Closes a drone's removable battery for life, over a soft pouch cell and a charging board. Datum: midplane x=0, battery's front y=0, underside z=0; mm.

- Tray: outline 37.4 x 73, rim at z=8.8 with a locating step 0.4 high, from 0.5 inside the wall's face, topped by a ridge for ultrasonic welding. Its rear wall has a 16 mm wide opening above a finger latch.
- Drone: bay roof at z=15.2, with ribs down to 15.05; the battery stands out of the drone from y=67.
- Cell: 34 wide, top at z=13.3, swells a little with age.
- Board: 34.6 wide, top at z=8.8, y=1.1 to 16.1, to be held down. On it a plug socket 12 wide and 4.5 high at x=0, a USB socket 7.5 wide and 2.6 high at x=12, and a charge lamp at (13.6,10.6).
- Pulled out by finger and thumb.
- 100,000 a year, plus spares.

It has to weld to the tray, so it is ABS as well, moulded with 1 mm walls. A lip on its rim, 0.45 mm wide and 0.4 deep, reaches round the tray's step with 0.05 mm to spare. It sets the lid square and hides the weld.

The top lies at z = 15, just under the bay's ribs. That leaves 0.7 mm over the cell for swelling. Four small posts come down onto the board's edges and clamp it, which saves screws.

The front wall has two ports, open at the rim, so they draw with the core. A 2 mm hole shows the lamp. At the rear, a tab fills the tray's opening down to z = 2.5; it also stops the latch from being lifted too far. The tab is only 0.8 mm thick at its tip. With 1 mm there, its root would stand 0.15 mm further in than the rear wall above it, and this ledge would catch the core. The 0.2 mm comes off the inner face, so the root clears the core by 0.05 mm.

Grip ribs on both sides and a thumb rib on top stand 0.8 mm proud. All lie behind y = 67, where the bay doesn't limit them.

The part in build123d (millimetres):

```python
"""Pack lid, in the drone's coordinates: the brief's datum lies at y = -1, z = 15.2."""

import math
from build123d import *

RIB = 1.2
TAIL_Y = 66
PACK_W, PACK_FRONT, PACK_BACK, PACK_Z, PACK_SEAM, PACK_TOP, PACK_WALL = 37.4, -1, TAIL_Y + 6, 15.2, 24, 30.2, 1
GRIP_RIB_YS, GRIP_RIB = (TAIL_Y + 1.4, TAIL_Y + 3.7), 0.8  # on the end that stands out of the tail
STEP_W = 0.5
STEP_H = 0.4
LATCH_W = 14
CHARGER_L = 15
USB_X = 12
CHARGE_LAMP = (13.6, 2)
CHARGER_Y = PACK_FRONT + PACK_WALL + 0.1 + CHARGER_L / 2
PLUG_W = 12
UP = (Align.CENTER, Align.CENTER, Align.MIN)
CUT = Mode.SUBTRACT


def tan(degrees):
    return math.tan(math.radians(degrees))


def pair(*places):
    """Each place on the left side and on the right."""
    return [(side * p[0], *p[1:]) for p in places for side in (1, -1)]


def boss(places, d, z0, z1, mode=Mode.ADD, draft=0.5):
    """Round bosses or holes, d across at z0, that widen toward z1."""
    wide = d + 2 * abs(z1 - z0) * tan(draft)
    with Locations(*[(x, y, min(z0, z1)) for x, y in places]):
        if draft:
            Cone(*((d / 2, wide / 2) if z1 > z0 else (wide / 2, d / 2)), abs(z1 - z0), align=UP, mode=mode)
        else:
            Cylinder(d / 2, abs(z1 - z0), align=UP, mode=mode)


def draw(sketch, height, draft, mode):
    """Extrudes a level sketch up or down, narrowing by the draft."""
    way = Vector(0, 0, math.copysign(1, height))
    solids = extrude(sketch, abs(height), dir=way, mode=Mode.PRIVATE).solids()
    if draft:
        base = Plane(sketch.faces()[0].center(), z_dir=way)
        solids = [s.draft([f for f in s.faces() if abs(f.normal_at().Z) < 0.5], base, draft) for s in solids]
    add(solids, mode=mode)


def pad(places, w, l, z0, z1, mode=Mode.ADD, draft=0.5, r=0, turn=0):
    """Ribs, pads or pockets, w by l at z0, that widen toward z1."""
    more = abs(z1 - z0) * tan(draft)
    with BuildSketch(Plane.XY.offset(z1)) as outline:
        with Locations(*places):
            if r:
                RectangleRounded(w + 2 * more, l + 2 * more, r + more, rotation=turn)
            else:
                Rectangle(w + 2 * more, l + 2 * more, rotation=turn)
    draw(outline.sketch, z0 - z1, draft, mode)


def pack_half(far):
    """Tray or lid, from the seam to its far face, with the ribs that it is pinched by."""
    way, lean = math.copysign(1, far - PACK_SEAM), 2 * abs(far - PACK_SEAM) * tan(0.5)
    middle, length = [(0, (PACK_FRONT + PACK_BACK) / 2)], PACK_BACK - PACK_FRONT
    with BuildPart() as half:
        pad(middle, PACK_W - lean, length - lean, far, PACK_SEAM, r=1.5)
        fillet(half.faces().sort_by(Axis.Z)[-1 if way > 0 else 0].edges(), 0.8)
        pad([(0, y) for y in GRIP_RIB_YS], PACK_W + 2 * GRIP_RIB, 1, far - way, PACK_SEAM, r=0.4)
        pad(middle, PACK_W - lean - 2 * PACK_WALL, length - lean - 2 * PACK_WALL, far - way * PACK_WALL, PACK_SEAM - way, CUT, r=0.5)
    return half.part


def pack_rim(inset):
    """The seam's outline, so far inside the pack's wall."""
    with BuildSketch(Plane.XY.offset(PACK_SEAM)) as rim:
        with Locations((0, (PACK_FRONT + PACK_BACK) / 2)):
            RectangleRounded(PACK_W - 2 * inset, PACK_BACK - PACK_FRONT - 2 * inset, 1.55 - inset)
    return rim.sketch


def pack_ports(more=0):
    with BuildPart() as ports:
        pad([(0, PACK_FRONT)], PLUG_W + 0.2 + more, 3, PACK_SEAM + 4.6, PACK_SEAM - 1)
        pad([(USB_X, PACK_FRONT)], 8 + more, 3, PACK_SEAM + 2.9, PACK_SEAM - 1)
    return ports.part


roof = PACK_TOP - PACK_WALL
with BuildPart() as lid:
    add(pack_half(PACK_TOP))
    extrude(pack_rim(PACK_WALL - STEP_W - 0.05), STEP_H, mode=CUT)
    add(pack_ports(), mode=CUT)
    pad(pair(*((16.9, CHARGER_Y + y) for y in (-4.5, 4.5))), 1.4, 1, PACK_SEAM, PACK_SEAM + STEP_H + 0.5)  # clamp the board
    pad(pair(*((17.2, CHARGER_Y + y) for y in (-4.5, 4.5))), 2, 1, PACK_SEAM + STEP_H + 0.4, roof + 0.5)
    pad([(0, PACK_BACK - PACK_WALL / 2)], LATCH_W + 1.8, PACK_WALL - 0.2, PACK_Z + 2.5, PACK_SEAM + STEP_H + 0.1)  # closes the tray, and stops the lifted latch; thin enough to let the core draw
    pad([(0, PACK_BACK - 1.6)], LATCH_W + 8, RIB, PACK_TOP + GRIP_RIB, PACK_TOP - 0.3, r=0.5)  # for the thumb, over the finger that lifts the latch
    boss([(CHARGE_LAMP[0], CHARGER_Y + CHARGE_LAMP[1])], 2, roof - 0.5, PACK_TOP + 1, CUT, 0)

result = lid.part
```
